Above the litter bin of a sweeping robot, a strip of its tail is still open. The cover that closes it also keeps the bin from jumping. Sizes are from the centreline (x), the frame's datum (y, rearward) and the ground (z).

- Neighbouring covers end at x ±215 and at z 414. The tail's surface is at y 412, with corners of radius 90 that start at x ±174.
- A steel frame member has its rear face at y 406, with M4 threads at x ±120, z 398.
- A bin latch turns on a 6 mm pivot in the same member, at x 0, z 398. It rests on the cover's outer face with 15 N.
- With the bin home, a hump on its lid, 80 wide, reaches z 381 directly below the cover. The gap should be about 1, although frame and bin vary by some tenths. On a bump the empty bin can knock upward with 90 N.
- 3,000 a year.

The cover is a curved strip, 3 thick, moulded in PC-ABS and drawn rearward. It is 429 wide, with 0.6 to the covers at each end, and runs from z 382 up to 413.

The lower edge is the bin's stop. It needs setting, because frame and bin vary, so the screw holes are 5.6 for M4: they let the edge move 0.8 up or down before the screws are tightened. The strip's upper edge therefore stays 1 under the cover above it: at z 414 it would touch that cover, and the strip could only be set downward. If the bin knocks upward in the middle with 90 N, the strip bends between screws 240 apart: 5.4 N m on 3 × 31² / 6 = 480 mm³ is about 11 MPa, which PC-ABS bears easily.

The screws sit in shallow wells whose floors lie on the frame member. At the latch, a hollow boss of 19 reaches in toward the same steel face, so the latch's pressure can't dent the skin. The pivot passes through a 7.6 hole, wide enough for the cover's setting.

CAD program (build123d, mm):

```python
"""Rear cover."""

import functools
import math
from build123d import *

WALL = 3
SEAM_Z = 414
SEAM_GAP = 0.6
HULL_X, HULL_LEAN = 264, 4.5  # half width at the seam; the flanks spread downward
HULL_WAIST_Y = -150  # where the round front runs into the flat flanks
TAIL_Y, TAIL_R = 412, 90
HULL_ROWS = [(25, -360, 4), (190, -360, 4), (265, -359.5, 4.3), (280, -358.5, 4.3), (295, -357.4, 3.9), (310, -356.2, 3.4), (325, -355, 3.2), (460, -344.4, 3.2)]  # z, front y, fullness of the shoulders
WELL_D, WELL_WALL = 10, 2  # screw wells of the covers
TAIL_WELLS = [(s * 120, 398) for s in (1, -1)]  # x, z
FRAME_X = 215
TRAY_Z = 386
MEMBER_Y = 406
LATCH_Z = 398
BASE = (Align.CENTER, Align.CENTER, Align.MIN)
SIDES = (1, -1)  # left, right


def sin(degrees):
    return math.sin(math.radians(degrees))


def cos(degrees):
    return math.cos(math.radians(degrees))


def tan(degrees):
    return math.tan(math.radians(degrees))


def facing(y):
    """Sketches in x, z; the normal points forward."""
    return Plane.XZ.offset(-y)


def astern(y):
    """Sketches in -x, z; the normal points rearward."""
    return Plane((0, y, 0), x_dir=(-1, 0, 0), z_dir=(0, 1, 0))


def discs(plane, centres, diameter):
    with BuildSketch(plane) as sketch:
        with Locations(*centres):
            Circle(diameter / 2)
    return sketch.sketch


def drill(plane, centres, diameter, depth):
    """Holes in the piece being built, to this depth on both sides of the plane."""
    extrude(discs(plane, centres, diameter), depth, both=True, mode=Mode.SUBTRACT)


def cones(plane, centres, diameter, height, draft, mode=Mode.ADD):
    """Drafted bosses or cored holes that start on the plane and widen along its normal."""
    with Locations(*[plane.location * Pos(*c) for c in centres]):
        Cone(diameter / 2, diameter / 2 + height * tan(draft), height, align=BASE, mode=mode)


def block(x, y, z, mode=Mode.ADD):
    """A box between pairs of coordinates."""
    with Locations(tuple(sum(pair) / 2 for pair in (x, y, z))):
        Box(*[abs(pair[1] - pair[0]) for pair in (x, y, z)], mode=mode)


def hull_row(z):
    """Half width, front y and fullness of the hull at a height."""
    low, high = next(((a, b) for a, b in zip(HULL_ROWS, HULL_ROWS[1:]) if z <= b[0]), HULL_ROWS[-2:])
    share = (z - low[0]) / (high[0] - low[0])
    return HULL_X + (SEAM_Z - z) * tan(HULL_LEAN), *(a + (b - a) * share for a, b in zip(low[1:], high[1:]))


def hull_point(z, turn):
    """A point of the round front: turn is 0 at the left flank, 90 at the nose and 180 at the right flank."""
    half, front, full = hull_row(z)
    share = min(max((min(turn, 180 - turn) - 28) / 28, 0), 1)  # the shoulders fade toward the flanks
    full += (HULL_ROWS[-1][2] - full) * cos(90 * share) ** 2
    reach = (abs(cos(turn)) ** full + abs(sin(turn)) ** full) ** (-1 / full)
    return Vector(half * reach * cos(turn), HULL_WAIST_Y + (front - HULL_WAIST_Y) * reach * sin(turn), z)


def hull_normal(z, turn):
    return (hull_point(z + 7, turn) - hull_point(z - 7, turn)).cross(hull_point(z, turn + 0.5) - hull_point(z, turn - 0.5)).normalized()


def plan(front, inset):
    """A level section: a spline through the front points, flat flanks and a tail with round corners."""
    x, z, r, y = front[0].X, front[0].Z, TAIL_R - inset, TAIL_Y - inset
    step = (front[1] - front[0]).length
    tail = lambda s: Edge.make_three_point_arc((s * x, y - r, z), (s * (x - r + r * cos(45)), y - r + r * sin(45), z), (s * (x - r), y, z))
    nose = Edge.make_spline(front, [Vector(0, -step, 0), Vector(0, step, 0)], parameters=list(range(len(front))), scale=False)
    return Wire([nose, Edge.make_line(front[-1], (-x, y - r, z)), tail(-1), Edge.make_line((r - x, y, z), (x - r, y, z)), tail(1), Edge.make_line((x, y - r, z), front[0])])


FRONT_TURNS = [k * 7.5 for k in range(25)]


@functools.cache
def hull(depth):
    def inward(z, turn):
        n = hull_normal(z, turn)
        return hull_point(z, turn) - Vector(n.X, n.Y) * (depth / (n.X**2 + n.Y**2))

    return Solid.make_loft([plan([inward(z, turn) for turn in FRONT_TURNS], depth) for z in range(HULL_ROWS[0][0], HULL_ROWS[-1][0] + 1, 15)])


def wells(plane, centres, depth, height):
    """Sinks screw wells into the body being built; their floors' backs lie on the plane."""
    more = WELL_WALL * depth / WALL
    cones(plane.offset(WELL_WALL - more), centres, WELL_D + 2 * more, height, 1.5, Mode.SUBTRACT)


def rear_body(depth):
    with BuildPart() as body:
        add(hull(depth))
        block((-FRAME_X - 10 - depth, FRAME_X + 10 + depth), (380 - depth, 430), (370 - depth, SEAM_Z + 10 + depth), Mode.INTERSECT)
        wells(astern(MEMBER_Y), TAIL_WELLS, depth, 10)
    return body.part


def across(way, x, y, z):
    """z along the robot's width, y up."""
    return Plane((x, y, z), x_dir=(0, way, 0), z_dir=(way, 0, 0)).location


def inward(x, *centres):
    return [across(-s, s * x, *c) for s in SIDES for c in centres]


with BuildPart() as cover:
    block((SEAM_GAP - FRAME_X, FRAME_X - SEAM_GAP), (385, 425), (TRAY_Z - 4, SEAM_Z - 1))  # 1 under the cover above, so that it can be set upward too
    add(rear_body(0), mode=Mode.INTERSECT)
    add(rear_body(WALL), mode=Mode.SUBTRACT)
    cones(astern(MEMBER_Y), [(0, LATCH_Z)], 19, TAIL_Y - MEMBER_Y - 1, 2)  # backs the latch
    cones(astern(MEMBER_Y), [(0, LATCH_Z)], 15, TAIL_Y - MEMBER_Y - WALL, -2, Mode.SUBTRACT)
    drill(facing(MEMBER_Y), TAIL_WELLS, 5.6, 3)  # wide, to set the lower edge just over the hump of the bin's lid
    drill(facing(TAIL_Y), [(0, LATCH_Z)], 7.6, 5)

result = cover.part
```
